- Open-topped box under a survey drone. It carries a camera and a payload, and surrounds the battery.
- Datum: centre of the mouth; y rear, z up.
- It hangs on a lid inside its mouth. The lid's sides are 99.2 mm apart at the top and lean in by 1°. They have M3 threads 30 mm down, at y = −56 and y = 44.
- Battery, 60 × 146 × 45 mm, slides in from the rear by hand. Its tray's underside is at z = −49.2.
- Camera, 58 × 84 × 38 mm: stands on the floor at (0, −32), lens down, 28 mm across, with M3 holes at ±22 and ±35 mm.
- Payload below: four M3 screws at x = ±40, y = −10 and y = 50; 1.5 kg at 3 g.
- Legs swing past outside: 120 mm of width is free.
- Full sun; the battery warms up. 200 a year.

Bosses, vents and a hatch in one thin shell point to moulding. Thermoforming would leave the bosses to be glued in. ASA stands the sun.

Tray, camera and floor need 49.2 + 38 + 1.4 = 88.6 mm. I make the box 100 mm deep, which leaves about 11.4 mm over the camera. It is 102 × 160 mm at the mouth, with 1.4 mm walls and 1° of draft to match the lid.

The hatch is a notch in the rear wall, 86 mm wide and 58 mm deep, with a finger's room on each side of the battery. It opens to the mouth and narrows downward, so the core can form it without a slide. The four side holes are drilled afterwards for the same reason.

The payload puts 1.5 × 9.81 × 3 / 4 = 11 N on each screw. Each gets an 8 mm boss for a threaded insert, with a rib to the side wall close by, so the floor hardly bends. Seven slots behind the lens vent the battery.

The part in build123d (millimetres):

```python
"""Payload box. Its mouth is z = 0."""

import math
from build123d import *

def tan(degrees):
    return math.tan(math.radians(degrees))


def corners(x, y):
    return [(x, y), (-x, y), (-x, -y), (x, -y)]


DRAFT = 1
BOX_W = 102
BOX_L = 160
BOX_H = 100
BOX_WALL = 1.4
BOX_CORNER = 5
BOX_SCREW_DOWN = 30
BOX_SCREW_Y = (-56, 44)  # uneven, so that the box fits one way only
LID_HALF = BOX_W / 2 - BOX_WALL
HATCH_W, HATCH_H = 86, 58  # a finger's room on each side of the battery
CAMERA_AT = (0, -32)
CAMERA_HOLES = corners(22, 35)
LENS_D = 28
PAYLOAD_AT, INSERT_HOLE, INSERT_L = (0, 20), 4, 6
PAYLOAD_HOLES = [(x, PAYLOAD_AT[1] + y) for x, y in corners(40, 30)]  # M3 on 80 x 60 under the floor, behind the lens, for a gimbal or a second sensor


def rounded(points, radius):
    with BuildSketch() as sketch:
        Polygon(*points, align=None)
        fillet(sketch.vertices(), radius)
    return sketch.sketch


def turned(*profile):
    """A solid of revolution about Z from (radius, z) corners."""
    with BuildPart() as part:
        with BuildSketch(Plane.XZ):
            Polygon(*profile, align=None)
        revolve(axis=Axis.Z)
    return part.part


def drafted(sketch, start, end, draft=DRAFT):
    """The sketch at height start, narrowing toward height end."""
    with BuildPart() as part:
        with BuildSketch(Plane.XY.offset(start)):
            add(sketch)
        extrude(amount=abs(end - start), taper=draft)
        if end < start:
            mirror(about=Plane.XY.offset(start), mode=Mode.REPLACE)
    return part.part


def boss(diameter, start, end, draft=DRAFT):
    return turned((0, start), (diameter / 2, start), (diameter / 2 - abs(end - start) * tan(draft), end), (0, end))


BOX_SCREW_SEATS = [Pos(0, y) * Rot(0, 0, turn) * Pos(LID_HALF, 0) * Rot(0, 90 + DRAFT, 0) * Pos(BOX_SCREW_DOWN, 0) for turn in (0, 180) for y in BOX_SCREW_Y]


def box_form(inset):
    with BuildPart() as part:
        add(drafted(rounded(corners(BOX_W / 2 - inset, BOX_L / 2 - inset), BOX_CORNER - inset), 0, inset - BOX_H))
        fillet(part.edges().group_by(Axis.Z)[0], 2.5 - inset)
    return part.part


def box_hatch():
    """The battery's way through the rear wall."""
    with BuildPart() as part:
        with BuildSketch(Plane.XZ) as outline:
            Trapezoid(HATCH_W, HATCH_H, 87, rotation=180, align=(Align.CENTER, Align.MIN))
            fillet(outline.vertices().group_by(Axis.Y)[0], 8)
        extrude(amount=-BOX_L)
        add(box_form(0), mode=Mode.INTERSECT)
    return part.part


def box_moulding():
    with BuildPart() as part:
        add(box_form(0))
        add(box_form(BOX_WALL), mode=Mode.SUBTRACT)
        add(box_hatch(), mode=Mode.SUBTRACT)
        for x, y in PAYLOAD_HOLES:  # a boss for each insert, with a rib to the wall
            with Locations((x, y, BOX_WALL - BOX_H)):
                add(boss(2 * INSERT_HOLE, 0, INSERT_L))
            with BuildSketch(Plane.YZ.offset(x)), Locations((y, BOX_WALL - BOX_H)):
                Trapezoid(1.1, INSERT_L - 1, 90 - DRAFT, align=(Align.CENTER, Align.MIN))
            extrude(amount=math.copysign(8.5, x))
        with BuildSketch(Plane.XY.offset(-BOX_H)):
            with Locations(CAMERA_AT):
                Circle(LENS_D / 2 + 0.5)
                with Locations(*CAMERA_HOLES):
                    Circle(3.4 / 2)
            with Locations(*PAYLOAD_HOLES):
                Circle(INSERT_HOLE / 2)
            with Locations((0, 48)), GridLocations(8, 0, 7, 1):  # battery vents
                SlotOverall(44, 4, rotation=90)
        extrude(amount=BOX_WALL + INSERT_L, mode=Mode.SUBTRACT)
    return part.part


with BuildPart() as part:
    add(box_moulding())
    with Locations(*BOX_SCREW_SEATS):
        Cylinder(3.4 / 2, 4 * BOX_WALL, mode=Mode.SUBTRACT)

result = part.part
```
